- Carries the cam that opens and closes a filter clamp, and the handle that turns it. 300 a year.
- Datum: the cam's middle plane; z along the shaft, to the rear, in mm.
- Two plain plastic bushes, bore 12.05, from z 15 to 27 and from −15 to −27. The rear block ends at z 30.
- Cam hub: bore 12, held by an M6 set screw at z 8.5.
- Handle ring: bore 12, from z −103 to −83, with an M6 set screw at z −93 on the same side.
- The cam is loaded with 180 N across the shaft. The hand gives 40 N at 75 mm radius.
- It turns 188 degrees and back, about once a day, in damp air.

The shaft turns slowly and seldom, so wear is slight and rust is the risk. I take 303 stainless bar, ground to 11.95 mm: 0.1 mm of play in the bushes and 0.05 mm in the hub and ring. It is 133 mm long, flush with the ring in front and the block behind, with 0.6 mm chamfers that lead it through the bushes.

Each set screw gets a milled flat, 8 mm long and about 1 mm deep. The flat carries the 3 N·m of the hand, and the screw's mark stays below the round, so the shaft still draws out through the bushes. Both flats are on one side and are cut in one set-up.

Strength isn't the question: 40 N on the handle, 66 mm outside the front bush, bends the shaft with 16 MPa.

CAD program (FreeCAD, mm):

```python
"""Camshaft."""

import FreeCAD as App
import Part
from FreeCAD import Vector

ROD_D = 12
RUN = 0.05
HUB_SCREW = 8.5
SHAFT_FRONT = 103
SHAFT_REAR = 30
RING_L = 20

r = (ROD_D - RUN) / 2
shaft = Part.makeCylinder(r, SHAFT_FRONT + SHAFT_REAR, Vector(0, 0, -SHAFT_FRONT))
rims = [e for e in shaft.Edges if isinstance(e.Curve, Part.Circle)]
shaft = shaft.makeChamfer(0.6, rims)

# flats for the set screws
flats = [
    Part.makeBox(2, ROD_D, 8, Vector(5, -ROD_D / 2, z - 4))
    for z in (HUB_SCREW, RING_L / 2 - SHAFT_FRONT)
]

result = shaft.cut(flats)
Part.show(result)
```
